- Holds the shin tube of a prosthetic leg under the knee frame; the tube must turn and slide for fitting, then stay put.
- Datum: the frame's flat underside, on the tube's axis.
- Frame: a face 42 mm fore and aft by 47 mm across. Four M5 threads, 8.2 mm deep, sit at ±15 mm fore and aft and ±17.5 mm across. A 36 mm bore rises from the face. In it the damper's end block, 35 mm across, turns on a pivot 19 mm above the face. Its ends reach down to 12.1 mm above the face, and its middle, 22 mm wide at most, to 9 mm.
- Tube: 30 mm outside, 26 mm inside. Sensor leads come up through it.
- A cover closes round the piece through a 35.5 mm hole, about 22 mm below the datum. A key reaches in from the outer side, 20 mm behind the axis and 14 mm down.
- Load: 174 N·m of fore-and-aft bending with 1,226 N of weight.
- Sweat; 3,000 needed yearly.

Bending wants a long grip on the tube, but little height is free below the frame. The sleeve therefore also rises 11.5 mm into the frame's bore, which gives 35 mm of grip. A 1 mm lip at the top stops the tube, and its 26 mm hole passes the leads.

The piece is milled from 7075 and anodised. The sleeve is 35 mm outside and bored 30.05 mm, so its 2.5 mm wall can close on the tube. One 1.5 mm slit runs down the rear through the full height, along the bending stress. An M5 bolt through a 16 mm wide lug closes it, where the key reaches.

The flange is 5 mm thick. Toe load tips it about its front edge, and the two rear screws take about 2.1 kN each. The slit also cuts the flange, so the pinch bolt is tightened before the four screws. Tight screws hold the flange open against the bolt, and the cover hides them, so the key alone can't be trusted to clamp the tube. Each time the tube is set, the cover comes off and the four screws are slackened; then the pinch bolt is tightened, and the screws after it.

The model, in FreeCAD:

```python
"""Lower mount."""

import math
import FreeCAD as App
import Part
from FreeCAD import Vector

UP = Vector(0, 0, 1)
DOWN = Vector(0, 0, -1)
MEDIAL = Vector(0, -1, 0)
LATERAL = Vector(0, 1, 0)
CLEAR = {2: 2.2, 2.5: 2.7, 3: 3.4, 4: 4.5, 5: 5.5, 6: 6.6, 8: 9}
SLIT, PINCH_SPOT = 1.5, 9
PYLON_D, PYLON_WALL = 30, 2  # the 30 mm modular tube
PYLON_BORE = PYLON_D - 2 * PYLON_WALL
MOUNT_HOLES, MOUNT_CORNER = [(x, y) for x in (-15, 15) for y in (-17.5, 17.5)], 5.5
MOUNT_T, SLEEVE_D, SLEEVE_Z, CLAMP_DEPTH = 5, 35, (-24.5, 11.5), 35  # from the top of the mount's flange
CLAMP_BORE = PYLON_D + 0.05  # the 30 mm tube clamp
CLAMP_LUG_X, CLAMP_LUG_W, CLAMP_LUG_Z, CLAMP_BOLT_X, CLAMP_BOLT_Z = 24.5, 16, -19, 20, -14


def box(x, y, z):
    return Part.makeBox(x[1] - x[0], y[1] - y[0], z[1] - z[0], Vector(x[0], y[0], z[0]))


def rod(at, way, d, length):
    return Part.makeCylinder(d / 2, length, Vector(*at), way)


def upright_edges(shape):
    return [e for e in shape.Edges
            if len(e.Vertexes) == 2 and abs(e.Vertexes[0].Z - e.Vertexes[1].Z) > 1]


def clamp_slit(x, z):
    """The sawn slit through a clamp's whole height; it lies along the leg's bending stress."""
    return box(x, (-SLIT / 2, SLIT / 2), z)


def make_flange():
    x, y = (v + MOUNT_CORNER for v in MOUNT_HOLES[-1])
    side = [(-x, y), (x - 1, y), (CLAMP_LUG_X, CLAMP_LUG_W / 2)]
    points = [Vector(px, -py, 0) for px, py in side] + [Vector(px, py, 0) for px, py in side[::-1]]
    flange = Part.Face(Part.makePolygon(points + points[:1])).extrude(DOWN * MOUNT_T)
    corners = [e for e in upright_edges(flange) if abs(abs(e.CenterOfMass.y) - y) < 0.01]
    return flange.makeFillet(MOUNT_CORNER, corners)


def make_clamp():
    lug = box((0, CLAMP_LUG_X), (-CLAMP_LUG_W / 2, CLAMP_LUG_W / 2), (CLAMP_LUG_Z, 0))
    lug = lug.makeFillet(1, [e for e in upright_edges(lug) if e.CenterOfMass.x > CLAMP_LUG_X - 0.01])
    clamp = rod((0, 0, CLAMP_LUG_Z), UP, SLEEVE_D, -CLAMP_LUG_Z).fuse(lug).removeSplitter()
    corners = [e for e in upright_edges(clamp)
               if abs(math.hypot(e.CenterOfMass.x, e.CenterOfMass.y) - SLEEVE_D / 2) < 0.01]
    return clamp.makeFillet(5.5, corners)


CLAMP_BOLT = (CLAMP_BOLT_X, CLAMP_LUG_W / 2, CLAMP_BOLT_Z)

sleeve = rod((0, 0, SLEEVE_Z[0]), UP, SLEEVE_D, SLEEVE_Z[1] - SLEEVE_Z[0])
mount = make_flange().fuse(sleeve).fuse(make_clamp())
mount = mount.cut(rod((0, 0, SLEEVE_Z[0]), UP, CLAMP_BORE, CLAMP_DEPTH))
bottom = [e for e in mount.Edges if abs(e.CenterOfMass.z - SLEEVE_Z[0]) < 0.01]
mount = mount.makeChamfer(0.5, [min(bottom, key=lambda e: e.Length)])
mount = mount.cut(rod((0, 0, SLEEVE_Z[1]), DOWN, PYLON_BORE, 5))
for x, y in MOUNT_HOLES:
    mount = mount.cut(rod((x, y, 0), DOWN, CLEAR[5], MOUNT_T))
mount = mount.cut(clamp_slit((0, CLAMP_LUG_X), SLEEVE_Z))
mount = mount.cut(rod(CLAMP_BOLT, LATERAL, PINCH_SPOT, 12))
mount = mount.cut(rod(CLAMP_BOLT, MEDIAL, CLEAR[5], CLAMP_LUG_W / 2))
mount = mount.cut(rod(CLAMP_BOLT, MEDIAL, 5, CLAMP_LUG_W + 3))

result = mount.removeSplitter()
Part.show(result)
```
